A robot's battery pack needs a seat in the belly pan that keeps it from sliding fore and aft. The pack is 230 mm across the robot, 110 mm fore and aft, 105 mm high, and weighs 3.8 kg. Take its centre as datum. Two M5 studs rise 14 mm from the flat pan floor, 131 mm to either side. A separate hold-down strap lands over the same studs with feet 2 mm thick, under nuts 6.2 mm high, and it looks after the pack sideways and upward. The pan's wall is 72 mm ahead of the datum, a plate of electronics begins 62 mm behind it, and other fasteners start 154 mm to each side. Kerbs jolt the pack at 2 g. The space is closed and dry, but the pack must lift straight up for exchange. 50 a year.

The pack has to drop in from above and stay put fore and aft, so a shallow channel is enough. I bend it from 2 mm 5052-H32, which folds without cracking; the blank is cut by laser, so no tool is needed.

The lips are 20 mm high and 114 mm apart inside, which leaves 2 mm each side of the pack for its tolerance and for lowering it in by hand. At 2 g the pack pushes with 3.8 × 9.81 × 2 = 75 N. Even at the top of a lip that is 1.5 N m over 284 mm of 2 mm sheet, or 8 MPa.

The channel is longer than the pack, 284 mm, so its ends reach past the studs. A 5.5 mm hole at each end drops over a stud, and the strap's nut clamps both pieces. Tray, strap foot and nut stack to about 10 mm, within the stud's 14. No coating is needed in the closed pan.

CAD program (OpenSCAD, mm):

```openscad
// Battery tray.

$fn = 96;

SIDES = [1, -1];  // left, right

CLEAR_5 = 5.5;  // ISO 273
SHEET = 2;
BATTERY = [230, 110, 105];
STRAP_X = 142;
TRAY_LIP = 20;
STRAP_PITCH = 262;
eps = 0.01;

y = (BATTERY[1] + SHEET) / 2 + SHEET;  // middle of the side walls

// Upright section from z0 to z1, with its two bottom corners rounded.
module trough(width, z0, z1, r) {
    hull() {
        for (side = SIDES)
            translate([side * (width / 2 - r), z0 + r])
                circle(r);
        translate([-width / 2, z0 + r])
            square([width, z1 - z0 - r]);
    }
}

// Sheet bent up at right angles along both sides; r is the inside bend radius.
module folded(width, t = SHEET, r = SHEET) {
    rotate([90, 0, 90])
        linear_extrude(width, center = true)
            difference() {
                trough(2 * y + t, 0, TRAY_LIP, r + t);
                trough(2 * y - t, t, TRAY_LIP + eps, r);
            }
}

difference() {
    folded(2 * STRAP_X);
    for (side = SIDES)
        translate([side * STRAP_PITCH / 2, 0, -eps])
            cylinder(d = CLEAR_5, h = SHEET + 2 * eps);
}
```
